In the gearbox of a toy-grade floor robot, this gear turns the upright spindle that drives the wheels. Datum: the top face of the spindle's collar, on its axis.

Requirements:
- Sit on the collar (Ø4.8 mm) and hold on the Ø3 mm spindle, which is knurled from 0.5 to 6 mm up.
- Mesh with a PA6 gear of 18 teeth, module 0.6, 20°, whose axis is 14.4 mm away and whose teeth stand from 0 to 3.4 mm.
- Clear the larger wheel on that same axis, Ø15.6 mm, from 3.4 to 9.5 mm up.
- Stay under the lid's boss at 9.8 mm and above the case floor, 1 mm below the datum.
- Carry 67 N mm when the drive jams; turn at 260 rpm otherwise.
- 200,000 pieces a year, greased once for life.

The centre distance settles the teeth: 2 × 14.4 / 0.6 less 18 leaves 30. I mould the gear in acetal, which runs well against the PA6 of its mate.

A jam puts 67 / 9 = 7.4 N on the teeth. Over a 3 mm face at module 0.6, with a form factor of about 0.36, that is 11 MPa, low for acetal. The 3 mm rim also stays below the larger wheel, which reaches to 6.6 mm from the spindle. Above the rim only a hub about 6 mm across goes on.

That hub is 7 mm high, so it covers the whole knurl; its 2.98 mm bore is pressed on until the gear meets the collar. Between rim and hub the gear is cored down to a 1.5 mm web, which keeps the walls even so that it shrinks round. The teeth are thinned by 0.08 mm for play.

CAD program (FreeCAD, mm):

```python
"""Spindle gear."""

import math
import FreeCAD as App
import Part
from FreeCAD import Vector

THIN = 1.5  # inner pieces
DRAFT = 1
JOURNAL_D = 3
JOURNAL_PRESS_D = 2.98
MODULE, PRESSURE_ANGLE, THINNING = 0.6, 20, 0.08
SPINDLE_TEETH = 30
GEAR_T = 3
GEAR_HUB_L = 7


def polar(r, angle):
    return Vector(r * math.cos(math.radians(angle)), r * math.sin(math.radians(angle)), 0)


def lean(height, draft=DRAFT):
    return height * math.tan(math.radians(draft))


def pegs(places, d, z0, z1, draft=DRAFT):
    """Round posts or holes, d across at z0, that narrow toward z1 by the draft."""
    high = abs(z1 - z0)
    axis = Vector(0, 0, z1 - z0)
    if draft:
        return [Part.makeCone(d / 2, d / 2 - lean(high, draft), high, Vector(x, y, z0), axis) for x, y in places]
    return [Part.makeCylinder(d / 2, high, Vector(x, y, z0), axis) for x, y in places]


def bores(places, d, z0, z1, lead_in=0.3, draft=0):
    """Pin holes from z0 to z1, with a lead-in at z0."""
    holes = pegs(places, d, z0, z1, draft)
    return holes + pegs(places, d + 2 * lead_in, z0, z0 + math.copysign(lead_in + 0.1, z1 - z0), 45)


def involute(angle):
    return math.tan(angle) - angle


def tooth_half_angle(teeth, r, shift=0):
    """Half the angle that a tooth takes up at radius r."""
    pressure, pitch_r = math.radians(PRESSURE_ANGLE), MODULE * teeth / 2
    thick = MODULE * (math.pi / 2 + 2 * shift * math.tan(pressure)) - THINNING
    return thick / (2 * pitch_r) + involute(pressure) - involute(math.acos(min(pitch_r * math.cos(pressure) / r, 1)))


def gear_outline(teeth, shift=0, addendum=1):
    """Involute teeth, the first along +x."""
    pitch_r = MODULE * teeth / 2
    root, tip = pitch_r + MODULE * (shift - 1.25), pitch_r + MODULE * (shift + addendum)
    start = max(root + 0.15, pitch_r * math.cos(math.radians(PRESSURE_ANGLE)))
    flank = [(r, math.degrees(tooth_half_angle(teeth, r, shift))) for r in (start, (start + tip) / 2, tip)]
    foot, step = flank[0][1] + math.degrees(0.05 / root), 360 / teeth
    edges = []
    for k in range(teeth):
        up, down = ([polar(r, k * step + side * angle) for r, angle in flank] for side in (-1, 1))
        edges.append(Part.Arc(*up).toShape())
        edges.append(Part.makeLine(up[-1], down[-1]))
        edges.append(Part.Arc(*down[::-1]).toShape())
        edges += Part.makePolygon([
            down[0],
            polar(root, k * step + foot),
            polar(root, (k + 1) * step - foot),
            polar(start, (k + 1) * step - flank[0][1]),
        ]).Edges
    return Part.Face(Part.Wire(edges))


gear = gear_outline(SPINDLE_TEETH).extrude(Vector(0, 0, GEAR_T))
gear = gear.cut(pegs([(0, 0)], MODULE * SPINDLE_TEETH - 4.8, GEAR_T, THIN))
gear = gear.fuse(pegs([(0, 0)], JOURNAL_D + 3.2, THIN, GEAR_HUB_L)).removeSplitter()
gear = gear.cut(bores([(0, 0)], JOURNAL_PRESS_D, 0, GEAR_HUB_L))

result = gear
Part.show(result)
```
